- Top half of a six-armed drone's body: covers the electronics and motors and stiffens the arms. 50,000 a year.
- Datum: z from the floor; u outwards along each arm, arms every 60°.
- Lower shell meets it at z = 64. Half widths there: 22 at u = 58.5, 17 at 80, 13.5 at 105, 11.3 at 128; 57.3 radius between arms; round ends of radius 16 at u = 156. Its screw wells, with 1.9 mm holes, end at u = 58, z = 74.5 and u = 122, z = 66.
- Spindle tower, 6.2 mm across, passes at u = 156; a guard screw at u = 164.
- Guard lies on z = 72, with 2 mm pegs 8 mm from the tower's axis, 52° either side of outwards.
- Motor, 8.5 mm across at u = 144.75, reaches z = 79.9 with its wires and sheds 2 W to air.
- Electronics reach z = 90 within 32 mm of the centre.
- Blades sweep above z = 86 beyond u = 89. Height limit: z = 97.

The shell has to be light, span six arms and leave the mould without slides. Moulded ABS with a 1.0 mm wall does that. Each arm has sloping flanks under a narrow ridge, and closes with the lower shell into a hollow section.

A shallow dome rises to z = 96 over the electronics. A cap on each arm rises to z = 81, one wall above the motor's wires and well below the blades. Three slots about 2 mm wide on the cap's tower side let rotor wash in. Their sill is at z = 73, just above the pod's top. These slots and the three vents in each flank are cut along the pull.

Twelve bosses, 3.8 mm across at their ends, come down to the wells. Their 1.35 mm pilots, 6.8 mm deep, take 1.7 mm screws from below, so no head shows on top.

The tower's hole is 6.9 mm, which leaves 0.35 mm all round. The peg holes are closer, at 2.15 mm, because they locate the guard; its screw hole is 2.2 mm.

CAD program (FreeCAD, mm):

```python
"""Upper shell."""

import math
import FreeCAD as App
import Part
from FreeCAD import Vector

ARMS = 6
ARM_ANGLE = 360 / ARMS
ROTOR_R = 156
SEAM_Z = 64
WALL = 1.0
DRAFT = 1.0
STAR_R = 152  # the arms end inside their pods
RIDGE = [(30, 88.4), (45, 86.5), (80, 80.2), (110, 75.8), (135, 72.8), (STAR_R, 70.6)]  # radius and height of the back
POD_TOP_Z = 72
SEAM_LINE = (57.3, [(58.5, 22), (80, 17), (105, 13.5), (128, 11.3), (143, 12), (157, 15)])
RIDGE_LINE = (45.4, [(49, 14.2), (76, 7.7), (103, 4.6), (128, 2), (143, 1.5), (157, 1.5)])
FLANK_LEAN = 0.4  # straight share of a flank's inset; the rest is its bulge
DOME_R, DOME_RIM_Z, DOME_EDGE, DOME_TOP_Z = 42.3, 86.8, 2.4, 96
POD_R, NECK_BLEND = 16, 4
POD_SIDE = [(14.4, 68.6), (11.2, POD_TOP_Z)]
CAP_R, CAP_LONG, CAP_TOP_Z, CAP_EDGE = 6, 1.8, 81, 1.4
VENT_U, VENT_PITCH, VENT_W, VENT_V = 81, 4.3, 1.2, (11.2, 15.1)
INLET_ANGLES, INLET_W, INLET_R, INLET_SILL_Z = (-48, 0, 48), 2, 3.4, 73  # rotor wash enters each motor cap on its tower side
MODULE, PINION_TEETH, WHEEL_TEETH = 0.3, 11, 64
GEAR_CENTRES = MODULE * (PINION_TEETH + WHEEL_TEETH) / 2
MOTOR_U = ROTOR_R - GEAR_CENTRES
PILOT_D = 1.35
BOSS_D = 3.8
WIDE_CLEAR_D = 2.2  # where the two shells may stray from each other
PEG_HOLE_D = 2.15
SHELL_SCREWS = [(58, 74.5), (122, 66)]  # u, and the height at which boss meets well
PILOT_DEPTH = 6.8
POD_HOLE_D = 6.9
SPOKE_ANGLE = 52
GUARD_FIX_R = 8

ORIGIN = Vector(0, 0, 0)
UP = Vector(0, 0, 1)


def tan(degrees):
    return math.tan(math.radians(degrees))


def polar(r, degrees):
    return r * math.cos(math.radians(degrees)), r * math.sin(math.radians(degrees))


def round_the_star(shape):
    return [shape.rotated(ORIGIN, UP, k * ARM_ANGLE) for k in range(ARMS)]


def height_on(profile, r):
    """Height of RIDGE at a radius."""
    r = min(max(r, profile[0][0]), profile[-1][0])
    return next(z0 + (z1 - z0) * (r - r0) / (r1 - r0) for (r0, z0), (r1, z1) in zip(profile, profile[1:]) if r <= r1)


def post(d, z0, z1, u):
    """A drafted boss, d across at its free end z1, growing towards its root z0."""
    high = abs(z1 - z0)
    return Part.makeCone(d / 2 + high * tan(DRAFT), d / 2, high, Vector(u, 0, z0), Vector(0, 0, 1 if z1 > z0 else -1))


def slot(x0, x1, r, z):
    """The outline of a slot with its end centres at x0 and x1."""
    return Part.Wire([
        Part.LineSegment(Vector(x0, -r, z), Vector(x1, -r, z)).toShape(),
        Part.Arc(Vector(x1, -r, z), Vector(x1 + r, 0, z), Vector(x1, r, z)).toShape(),
        Part.LineSegment(Vector(x1, r, z), Vector(x0, r, z)).toShape(),
        Part.Arc(Vector(x0, r, z), Vector(x0 - r, 0, z), Vector(x0, -r, z)).toShape(),
    ])


def pad(x0, x1, r, z0, z1):
    """A slot raised from z0 to z1, narrowing by the draft."""
    return Part.makeLoft([slot(x0, x1, r, z0), slot(x0, x1, r - abs(z1 - z0) * tan(DRAFT), z1)], True, True)


def flank_point(station, f):
    """A point of the flank, f of the way from the seam to the ridge."""
    ends = []
    for hollow, line in (SEAM_LINE, RIDGE_LINE):
        x, y = polar(hollow, ARM_ANGLE / 2) if station == 0 else line[station - 1]
        ends.append(Vector(x, y, 0))
    seam, crease = ends
    rise = height_on(RIDGE, crease.Length) - SEAM_Z
    inset = FLANK_LEAN * f + (1 - FLANK_LEAN) * f ** 3
    point = seam + (crease - seam) * inset + Vector(0, 0, SEAM_Z + rise * f)
    return App.Rotation(UP, -ARM_ANGLE / 2).multVec(point)


def hollow_between_arms(depth):
    """The air between two arms: their flanks, lofted through six lines and moved into the shell by depth."""
    spacing = [0, 12, 36, 62, 87, 102, 116]

    def line(points):
        both = [Vector(p.x, -p.y, p.z) for p in points[:0:-1]] + points
        curve = Part.BSplineCurve()
        curve.interpolate(Points=both, Parameters=[float(-s) for s in spacing[:0:-1]] + [float(s) for s in spacing])
        return curve

    rails = []
    for f in (-0.15, 0.15, 0.45, 0.72, 0.95, 1.15):
        points = [flank_point(i, f) for i in range(len(spacing))]
        curve = line(points)
        along = [curve.getD1(float(s))[1] for s in spacing]
        across = [flank_point(i, f + 0.01) - p for i, p in enumerate(points)]
        moved = [p + t.cross(a).normalize() * depth for p, t, a in zip(points, along, across)]
        rails.append(Part.Wire([line(moved).toShape()]))
    flanks = Part.makeLoft(rails, False, False, False, 8).Faces[0]
    return flanks.extrude(Vector(STAR_R, 0, 0)).rotated(ORIGIN, UP, ARM_ANGLE / 2)


def pod(depth):
    (r1, z1), (r2, z2) = POD_SIDE
    foot = Vector(depth - POD_R, 0, SEAM_Z)
    middle = Vector(0.95 * depth - r1, 0, z1 - 0.35 * depth)
    rim = Vector(0.6 * depth - r2, 0, z2 - depth)
    side = Part.Arc(foot, middle, rim).toShape()
    rest = Part.makePolygon([rim, Vector(0, 0, z2 - depth), Vector(0, 0, SEAM_Z), foot])
    # the profile starts on the arm's side, so that the seam line ends up inside the arm
    profile = Part.Face(Part.Wire([side] + rest.Edges))
    return profile.revolve(ORIGIN, UP, 360).translated(Vector(ROTOR_R, 0, 0))


def motor_cap(depth):
    r = CAP_R - depth
    top_z = CAP_TOP_Z - depth
    cap = pad(MOTOR_U - CAP_LONG, MOTOR_U, r + 0.15, SEAM_Z + 1, top_z)
    return cap.makeFillet(CAP_EDGE - depth, [e for e in cap.Edges if e.CenterOfMass.z > top_z - 0.01])


def is_neck(edge):
    """The crease in which an arm's flank runs into its pod."""
    if edge.Degenerated or edge.Length <= 3 or type(edge.Curve) != Part.BSplineCurve:
        return False
    at = edge.CenterOfMass
    turn = -ARM_ANGLE * round(math.degrees(math.atan2(at.y, at.x)) / ARM_ANGLE)
    u, v, z = App.Rotation(UP, turn).multVec(at)
    return abs(v) > CAP_R and abs(z - SEAM_Z) > 0.5 and math.hypot(u - ROTOR_R, v) < POD_R


def skin(depth=0.0):
    """The solid body above the seam, its surface moved in by depth."""
    rim = Vector(DOME_R - depth, 0, DOME_RIM_Z - depth)
    knee = Vector(DOME_R - DOME_EDGE - 0.5 * depth, 0, DOME_RIM_Z + DOME_EDGE - depth)
    crown = Vector(0, 0, DOME_TOP_Z - depth)

    # the dome is level at its crown
    drop = crown.z - knee.z
    dome_radius = (knee.x ** 2 + drop ** 2) / (2 * drop)
    half_angle = math.asin(knee.x / dome_radius) / 2
    dome_middle = Vector(dome_radius * math.sin(half_angle), 0, crown.z - dome_radius * (1 - math.cos(half_angle)))
    dome = Part.Arc(crown, dome_middle, knee).toShape()

    half = (rim - knee) * 0.5
    edge_radius = 2 * DOME_EDGE
    sagitta = edge_radius - math.sqrt(edge_radius ** 2 - half.Length ** 2)
    edge_middle = knee + half + Vector(-half.z, 0, half.x).normalize() * sagitta
    dome_edge = Part.Arc(knee, edge_middle, rim).toShape()

    back = Part.BSplineCurve()
    back.interpolate([rim] + [Vector(r, 0, z - depth) for r, z in RIDGE[2:]])
    rest = Part.makePolygon([Vector(STAR_R, 0, RIDGE[-1][1] - depth), Vector(STAR_R, 0, SEAM_Z), Vector(0, 0, SEAM_Z), crown])
    profile = Part.Face(Part.Wire([dome, dome_edge, back.toShape()] + rest.Edges))
    body = profile.revolve(ORIGIN, UP, 360)

    hollows = round_the_star(hollow_between_arms(depth))
    body = body.cut(hollows[::2])
    body = body.cut(hollows[1::2])
    body = body.fuse(round_the_star(pod(depth).fuse(motor_cap(depth)))).removeSplitter()
    if not depth:
        body = body.makeFillet(NECK_BLEND, [e for e in body.Edges if is_neck(e)])
    return body


def vent(u, sign):
    """A slot through a flank, cut along the pull."""
    v = sign * sum(VENT_V) / 2
    reach = (VENT_V[1] - VENT_V[0] + 0.6 - VENT_W) / 2
    outline = Part.Face(slot(-reach, reach, VENT_W / 2, SEAM_Z + 2))
    return outline.extrude(Vector(0, 0, RIDGE[2][1] - SEAM_Z)).rotated(ORIGIN, UP, 90).translated(Vector(u, v, 0))


def inlets():
    """Slots through the tower side of a motor cap, cut along the pull."""
    r = INLET_W / 2
    inlet = pad(INLET_R + r, CAP_R + 2 - r, r, CAP_TOP_Z + 1, INLET_SILL_Z)
    return [inlet.rotated(ORIGIN, UP, turn).translated(Vector(MOTOR_U, 0, 0)) for turn in INLET_ANGLES]


bosses = [
    post(BOSS_D, height_on(RIDGE, u) + 1, z, u).cut(Part.makeCylinder(PILOT_D / 2, PILOT_DEPTH, Vector(u, 0, z)))
    for u, z in SHELL_SCREWS
]
room = skin(WALL).cut([copy for boss in bosses for copy in round_the_star(boss)])
# pod top: shaft tower, guard screw and guard pegs
top = [((0, 0), POD_HOLE_D), ((GUARD_FIX_R, 0), WIDE_CLEAR_D), *[(polar(GUARD_FIX_R, s * SPOKE_ANGLE), PEG_HOLE_D) for s in (1, -1)]]
holes = [Part.makeCylinder(d / 2, 2 * WALL + 1, Vector(ROTOR_R + x, y, POD_TOP_Z - 2 * WALL)) for (x, y), d in top]
holes += [vent(VENT_U + i * VENT_PITCH, sign) for i in (-1, 0, 1) for sign in (1, -1)] + inlets()
shell = skin().cut(room)
shell = shell.cut([copy for hole in holes for copy in round_the_star(hole)])

result = shell
Part.show(result)
```
